Four solenoid operators have to share one body that sends compressed air to two cylinders in turn and vents the other. 40,000 a year; 3 bar at most; oil-free but moist room air, which can leave some water, with a little mineral dust.

Each operator has an M22 × 1 thread, from 2.5 to 8 mm below its hexagon. Above the thread is a 19.7 neck with a 1.78 O-ring. Its 11 mm rubber tip closes 13 below the hexagon and lifts 1.6. Coils are 32 × 36 mm and stand on top.

Air comes in and exhaust leaves at the front, and one hose goes to a cylinder on each side, all on R1/4 fittings screwed in 9 mm. The body sits on a flat deck, in a wall opening 91.5 wide and 38.7 high, held by two 4.2 mm screws from above. Each valve should pass about 30 mm².

Pressure-tight galleries and threads come most safely from solid bar, as a casting's pores could leak into them. So this is a 90 mm length of 90 × 38 aluminium 6061 flat bar, sawn, milled and drilled.

The valves stand 40 apart, which leaves 4 mm between coils the long way. Each seat is a raised 9 mm land round a 6.35 hole: 31.7 mm², and the 1.6 lift opens 31.9 round its edge.

The galleries lie on two levels. Two of 8 mm run from the front at height 10, one for feed and one for exhaust, each under two seats. Two of 7 mm come from the sides at height 20 and cut into the chambers beside the seats. 2.5 mm of metal stays between the levels.

Each O-ring gets a 22.5 × 2.5 seat, which squeezes it 21%. The screw holes stand on each side away from that side's port.

CAD program (CadQuery, mm):

```python
"""Valve block."""

from math import radians, tan
import cadquery as cq

BACK = (0, 1, 0)
FRONT = (0, -1, 0)
UP = (0, 0, 1)
SIDES = (-1, 1)
PIPE4 = (13.2, 1.34)
M22 = (22, 1)
TAP_DRILL = {PIPE4: 11.8, M22: 21}
BLOCK = (90, 90, 38)
VALVE_PITCH = 40
SEAT_Z = 25
SEAT_D = 9
MOAT_Z = 21.5
ORIFICE = 6.35
GALLERY_Y, GALLERY_Z, FEED_Z, BLOCK_HOLES = 11.5, 20, 10, [(-40, 10), (40, -10)]
FEED_GALLERY, BED_GALLERY, PORT_DEPTH, GUIDE_DEPTH, SCREW_HOLE = (8, 70), (7, 72), 14, 11, 4.5  # galleries: diameter, length; the depths take in the taps' lead
RING_SEAT = (22.5, 2.5, 0.5)


def slope_of(angle):
    return tan(radians(angle))


def facing(at, way, across):
    """A place whose z points along way."""
    return cq.Plane(at, across, way).location


def turned(*points):
    """A round body from its half section (r, z)."""
    return cq.Workplane("XZ").polyline(points).close().revolve(360, (0, 0, 0), (0, 1, 0)).val()


def tapped(thread, depth):
    """A threaded hole down from z = 0, with its tap drill running on."""
    core = TAP_DRILL[thread] / 2
    end = depth + 3 * thread[1]
    return turned((0, 0), (thread[0] / 2, 0), (thread[0] / 2, -depth), (core, -depth), (core, -end), (0, -end - core * slope_of(20)))


VALVES = [cq.Location((s * VALVE_PITCH / 2, t * VALVE_PITCH / 2, BLOCK[2])) for s in SIDES for t in SIDES]  # feed A, feed B, waste A, waste B
FEED_PORTS = [facing((s * VALVE_PITCH / 2, -BLOCK[1] / 2, FEED_Z), FRONT, UP) for s in SIDES]  # feed, exhaust
BED_PORTS = [facing((s * BLOCK[0] / 2, s * GALLERY_Y, GALLERY_Z), (s, 0, 0), BACK) for s in SIDES]


def gallery(d, depth):
    return turned((0, 0), (d / 2, 0), (d / 2, -depth), (0, -depth - d / 2 * slope_of(20)))


chamber, seat, moat = TAP_DRILL[M22] / 2, SEAT_Z - BLOCK[2], MOAT_Z - BLOCK[2]
d, depth, lead_in = RING_SEAT
valve_cuts = [
    turned((0, 0), (M22[0] / 2, 0), (M22[0] / 2, -GUIDE_DEPTH), (chamber, -GUIDE_DEPTH), (chamber, moat), (SEAT_D / 2, moat), (SEAT_D / 2, seat), (0, seat)),
    gallery(ORIFICE, BLOCK[2] - FEED_Z),
    turned((0, 0), (d / 2 + lead_in, 0), (d / 2, -lead_in), (d / 2, -depth), (0, -depth)),
]
feed_cuts = [tapped(PIPE4, PORT_DEPTH), gallery(*FEED_GALLERY)]
bed_cuts = [tapped(PIPE4, PORT_DEPTH), gallery(*BED_GALLERY)]

block = cq.Workplane("XY").box(*BLOCK, centered=(True, True, False))
for places, tools in ((VALVES, valve_cuts), (FEED_PORTS, feed_cuts), (BED_PORTS, bed_cuts)):
    for place in places:
        for tool in tools:
            block = block.cut(cq.Workplane(obj=tool.moved(place)))

block = block.faces(">Z").workplane(origin=(0, 0, 0)).pushPoints(BLOCK_HOLES).hole(SCREW_HOLE)

result = block
```
